- Closes the front of a survey drone's battery bay and completes the nose; one finger lifts it off.
- Datum: the centre of its rear edge on the deck. The deck falls 13° toward the nose.
- The recess ends 182 mm ahead in an arc of about 70 mm radius.
- The nose line stands 22 mm over the deck at the datum, 21 mm at 115 mm ahead and 15 mm at 160 mm ahead. The rear end is 138 mm wide at the deck.
- A 3 mm frame with the magnets is glued underneath. Its opening is 69 mm wide, from 9 to 132 mm ahead.
- The hatch behind stands 0.6 mm off, with a finger notch 22 mm wide centred 35 mm to the left. Cooling air enters there too.
- Suction in cruise: up to 5 N.
- 300 a year.

A light, curved lid with hardly any load suits moulded foam, at 300 a year in the same material as the nose around it. The outside continues the nose line.

From below I core it out over the frame's opening, about 70 × 126 mm, and leave a 5 mm roof. At 150 g per litre that saves about 20 g. The hollow narrows by 1° a side so that it leaves the mould, and the rear face leans forward 2° so that it lifts clear of the hatch. The solid rim left round the hollow gives the frame its glue area.

In line with the notch I cut a slot 20 mm wide and 20 mm deep through the rear wall, under the roof. A fingertip hooks in there and peels the canopy off its magnets, and air passes the same way into the bay.

The model, in build123d:

```python
"""Canopy. From the notch behind it a fingertip hooks under its roof, and peels it off its magnets.

x runs to the left, y aft, z up. The origin is the aircraft's, on the ground; the brief's datum lies at (0, -365.3, 206.2).
"""

import math
from bisect import bisect
from functools import cache
from itertools import accumulate
from build123d import *

HULL = [(-565, 6, 130, 142, 136, 2, 2), (-561, 20, 116, 153, 136, 2.1, 2.1), (-549, 38, 100, 168, 137, 2.3, 2.2),
        (-525, 55, 86, 184, 139, 2.6, 2.3), (-480, 68, 73, 201, 144, 2.9, 2.5), (-420, 74, 65, 216, 152, 3.1, 2.6),
        (-365, 77, 62, 228, 160, 3.2, 2.6), (-270, 78, 60, 250, 174, 3.3, 2.6), (-170, 78, 60, 266, 186, 3.4, 2.6),
        (-80, 78, 60, 271, 190, 3.4, 2.6), (0, 78, 62, 269, 190, 3.4, 2.6), (70, 78, 67, 263, 190, 3.3, 2.6),
        (200, 76, 88, 254, 194, 3.1, 2.6), (340, 69, 120, 248, 199, 2.9, 2.5), (480, 58, 145, 245, 200, 2.6, 2.4),
        (580, 47, 157, 243, 200, 2.3, 2.2), (612, 42, 160, 240, 200, 2.1, 2.1), (622, 37, 163, 237, 200, 2, 2)]
DECK_Z, KNEE_Y, DECK_SLOPE = 249, -180, 13
SEAM_Y = -365
SEAM_GAP = 0.6
DRAFT = 2
OPENING_HALF = 44
RAIL = 9
CANOPY_NOSE_R = 70  # its front edge, seen from above
CANOPY_NOSE = -376
LID_WALL = 5
CANOPY_HOLLOW = (-500, -374)
GRIP_X, GRIP_W, GRIP_L = 35, 22, 20  # finger notch and air inlet in the main hatch's front edge
TRAY_Z = 100
SHELF_Z = 150
sin, cos, tan = (lambda degrees, f=f: f(math.radians(degrees)) for f in (math.sin, math.cos, math.tan))
FAR = 400
SLOPE = Location((0, KNEE_Y, DECK_Z), (DECK_SLOPE, 0, 0))


def block(x, y, z):
    """A box between two values on each axis."""
    return Solid.make_box(x[1] - x[0], y[1] - y[0], z[1] - z[0], Plane((x[0], y[0], z[0])))


def span(middle, size):
    return middle - size / 2, middle + size / 2


def prism(points, along):
    return Solid.extrude(Face(Wire.make_polygon(points)), along)


def eased(rows, count):
    """Rows at even steps, on curves that pass through the given ones and never overshoot them."""
    steps = [math.hypot(b[0] - a[0], max(abs(v - u) for u, v in zip(a[1:], b[1:]))) for a, b in zip(rows, rows[1:])]
    rates = [[(v - u) / h for u, v in zip(a, b)] for a, b, h in zip(rows, rows[1:], steps)]
    slopes = [rates[0], *([2 * p * q / (p + q) if p * q > 0 else 0 for p, q in zip(a, b)] for a, b in zip(rates, rates[1:])), rates[-1]]
    run, out = [0, *accumulate(steps)], []
    for i in range(count):
        s = run[-1] * i / (count - 1)
        k = min(bisect(run, s), len(steps)) - 1
        h, t = steps[k], (s - run[k]) / steps[k]
        out.append([(1 + 2 * t) * (1 - t) ** 2 * a + t * (1 - t) ** 2 * h * p + t * t * (3 - 2 * t) * b + t * t * (t - 1) * h * q
                    for a, b, p, q in zip(rows[k], rows[k + 1], slopes[k], slopes[k + 1])])
    return out


def oval(y, half, low, high, widest, over, under):
    """A section of the fuselage."""
    points = []
    for angle in range(0, 360, 15):
        c, s = -cos(angle), sin(angle)
        n, rise = (over, high - widest) if s > 0 else (under, widest - low)
        r = (abs(c) ** n + abs(s) ** n) ** (-1 / n)
        points.append(Vector(half * c * r, y, widest + rise * s * r))
    return Wire([Edge.make_spline(points, periodic=True, parameters=list(range(len(points) + 1)))])


@cache
def hull():
    return Solid.make_loft([oval(*row) for row in eased(HULL, 44)])


def deck_z(y):
    return DECK_Z - max(KNEE_Y - y, 0) * tan(DECK_SLOPE)


def above_deck(y0=-2 * FAR, y1=FAR):
    """All that lies over the deck between two stations."""
    line = [y for y in (y0, KNEE_Y, y1) if y0 <= y <= y1]
    return prism([*((-FAR, y, deck_z(y)) for y in line), (-FAR, y1, FAR), (-FAR, y0, FAR)], (2 * FAR, 0, 0))


def behind_nose(gap=0):
    """All that lies behind the canopy's round front edge."""
    with BuildPart() as behind:
        with BuildSketch(Plane(SLOPE)):
            circles([(0, CANOPY_NOSE + CANOPY_NOSE_R)], 2 * (CANOPY_NOSE_R + gap), Mode.ADD)
            rectangle(span(0, FAR), (CANOPY_NOSE + CANOPY_NOSE_R / 2, FAR))
        extrude(amount=FAR / 2, both=True)
    return behind.part


def lid_hollows(stretches):
    """Cored out from below, inside the rails of the frames."""
    half = OPENING_HALF - RAIL
    with BuildPart() as hollows:
        with BuildSketch(Plane.XY.offset(SHELF_Z)):
            for y in stretches:
                rectangle((-half, half), y, radius=10)
        extrude(amount=DECK_Z - TRAY_Z, taper=DRAFT / 2)
        add(hull().moved(Pos(0, 0, -LID_WALL)), mode=Mode.INTERSECT)
    return hollows.part


CANOPY_END = Plane((0, SEAM_Y - SEAM_GAP / 2, deck_z(SEAM_Y)), z_dir=(0, cos(DRAFT), sin(DRAFT)))


@cache
def canopy_outside():
    with BuildPart() as canopy:
        add(hull())
        add(above_deck(y1=SEAM_Y + 1) & behind_nose(), mode=Mode.INTERSECT)
        split(bisect_by=CANOPY_END, keep=Keep.BOTTOM)
    return canopy.part


def lid(outside, stretches):
    with BuildPart() as piece:
        add(outside)
        add(lid_hollows(stretches), mode=Mode.SUBTRACT)
    return piece.part


def under_roof(y):
    """Room for a fingertip and for cooling air, in line with the notch."""
    return block(span(GRIP_X, GRIP_W - 2), y, (SHELF_Z, DECK_Z)) & hull().moved(Pos(0, 0, -LID_WALL))


def rectangle(u, v, mode=Mode.ADD, radius=0):
    """Adds a rectangle between two values on each axis to the open sketch, or cuts it out."""
    with Locations((sum(u) / 2, sum(v) / 2)):
        if radius:
            RectangleRounded(u[1] - u[0], v[1] - v[0], radius, mode=mode)
        else:
            Rectangle(u[1] - u[0], v[1] - v[0], mode=mode)


def circles(places, d, mode=Mode.SUBTRACT):
    with Locations(*places):
        Circle(d / 2, mode=mode)


with BuildPart() as canopy:
    add(lid(canopy_outside(), [CANOPY_HOLLOW]))
    add(under_roof((SEAM_Y - GRIP_L, SEAM_Y + 1)), mode=Mode.SUBTRACT)

result = canopy.part
```
